- Anchor on an aircraft's tailpipe for the stay that ties the pipe to the engine.
- Datum: the pipe's axis. The pipe is 180 mm across with a wall of only 1.2 mm. A curved stainless saddle, 2 mm thick and 100 mm long, is already fixed round it, so the surface here has a radius of 92 mm.
- The stay's end is flat, 4 mm thick, with a 6.5 mm hole for an M6 bolt. The hole is 114 mm from the axis. The stay's flat lies parallel to the pipe, 7 mm beside its centre plane.
- The stay pulls away from the pipe with about 250 N, leaning 16° aft.
- The pipe runs at 550 °C and shakes with the engine.
- 100 a year.

The eye stands 22.5 mm above the saddle, so a small flat plate is enough. It is laser-cut from 2 mm stainless steel 304, the saddle's thickness, and welded on. Paint or plating wouldn't last at this heat, and 304 needs neither.

The plate stands along the pipe, in line with the stay's pull. Its foot is 80 mm long, which spreads the load over most of the saddle and so over the pipe's thin wall. From there it narrows to 24 mm at the outer end, with 10 mm corner radii.

The 6.6 mm hole has 8.7 mm of steel outside it. Tearing out would load two such edges: 250/(2 × 8.7 × 2) = 7 MPa.

The stay lies against one face, so its pull acts 3 mm beside the plate's middle. Bending from that, across the hole, is 750 N mm on about 27 mm³, or 28 MPa at most.

The part in FreeCAD (millimetres):

```python
"""Exhaust lug.

The origin is the hole's centre, on the face away from the stay.
x runs along the pipe and y toward it; the pipe's axis lies at y = 114.2, z = 9.
"""

import FreeCAD as App
import Part
from FreeCAD import Vector
from math import cos, radians, sin, sqrt

BRACKET = 2
PORT_X = -350
PORT_R = 240
EXHAUST_D = 180
PORT_T = 4
ELBOW_RUN = (17, (300, 60), 40)
GASKET_T = 2
LUG_FOOT = 80
DUCT_EYE = (150, 593)
EYE_SIDE = -7

ELBOW_START = PORT_X, PORT_R + GASKET_T + PORT_T


def exhaust_end():
    first, (r, angle), last = ELBOW_RUN
    a = radians(angle)
    x, y = ELBOW_START
    return (
        x + r * (1 - cos(a)) + last * sin(a),
        y + first + r * sin(a) + last * cos(a),
    )


tailpipe = exhaust_end()
turn = radians(90 - ELBOW_RUN[1][1])
EYE_Y = (DUCT_EYE[1] - tailpipe[1]) * cos(turn) - (DUCT_EYE[0] - tailpipe[0]) * sin(turn)

foot = -EYE_Y - sqrt((EXHAUST_D / 2 + BRACKET) ** 2 - EYE_SIDE ** 2)

outline = Part.makePolygon([
    Vector(-12, -12, 0),
    Vector(12, -12, 0),
    Vector(LUG_FOOT / 2, foot - 5, 0),
    Vector(LUG_FOOT / 2, foot, 0),
    Vector(-LUG_FOOT / 2, foot, 0),
    Vector(-LUG_FOOT / 2, foot - 5, 0),
    Vector(-12, -12, 0),
])
plate = Part.Face(outline).extrude(Vector(0, 0, BRACKET))

corners = [
    e for e in plate.Edges
    if e.BoundBox.ZLength > BRACKET / 2 and e.BoundBox.YMax < -11
]
plate = plate.makeFillet(10, corners)

result = plate.cut(Part.makeCylinder(6.6 / 2, BRACKET))
Part.show(result)
```
